We need the upper anchor for the lid's gas struts, one on each long edge of the lid. The lid is a 12 mm aluminium plate whose edges are chamfered by 1 mm, which leaves a flat 10 mm high.

Measure from the hinge axis along the lid, and outward from its edge. The strut's pivot lies 74 mm in front of the axis, at half the plate's thickness. The pivot sleeve's collar, 13 mm across, must bear on a face 10 mm outside the edge, in line with the lower anchor. An M6 screw through the sleeve reaches 9 mm past that face. The strut's line is 10.2 further out. The fixed hinge block begins 28 in front of the axis.

The strut pushes with 100 N. With the lid pulled against its open stop it pulls with up to 195 N, then square to the lid's face. The part is in sight above open wafers, so it mustn't shed anything. Plan for 120 a year, two to a machine.

The pivot has to stand 10 mm off the lid's edge, so a 10 mm block is screwed to that edge. It is milled from 6061 and anodised black, which leaves no paint to flake over the wafers.

It is 14 mm wide, 2 more than the lid is thick, to support the whole 13 mm collar. An M6 thread through the middle takes the pivot screw.

Two M4 screws go into the lid's edge, 25 mm apart, with their heads sunk 4.3. The counterbores begin 8.5 mm from the middle, 2 mm clear of the collar. The block is 38 mm long and ends 27 mm in front of the hinge block.

The worst pull tips the block about the lid's thin edge: 195 × 0.0202 ≈ 3.9 N m. Half of the 10 mm flat is the lever, so each screw carries 3.9 / 0.005 / 2 ≈ 390 N. On an M4's 8.8 mm² that is about 45 MPa.

CAD program (CadQuery, mm):

```python
"""Lid block. The origin lies on the lid's edge at the pivot, 74 from the hinge axis; x runs along the edge and z outward."""

import cadquery as cq

CLEAR = {3: 3.4, 4: 4.5, 5: 5.5, 6: 6.6, 8: 9}
COUNTERBORE = {3: 6.5, 4: 8, 5: 10, 6: 11, 8: 14.5}
SIDES = (-1, 1)
LID_R = 170
STRUT_FACE_X = 180
LID_BLOCK = (38, 14, STRUT_FACE_X - LID_R)
LID_BLOCK_PITCH = 25


def sink(size):
    """Depth of the counterbore for a socket cap screw."""
    return size + 0.3


block = (
    cq.Workplane("XY")
    .box(*LID_BLOCK, centered=(True, True, False))
    .edges("|Z")
    .chamfer(2)
    .faces(">Z")
    .workplane(origin=(0, 0, LID_BLOCK[2]))
    .pushPoints([(k * LID_BLOCK_PITCH / 2, 0) for k in SIDES])
    .cboreHole(CLEAR[4], COUNTERBORE[4], sink(4))
    .faces(">Z")
    .workplane(origin=(0, 0, LID_BLOCK[2]))
    .hole(6)
)

result = block
```
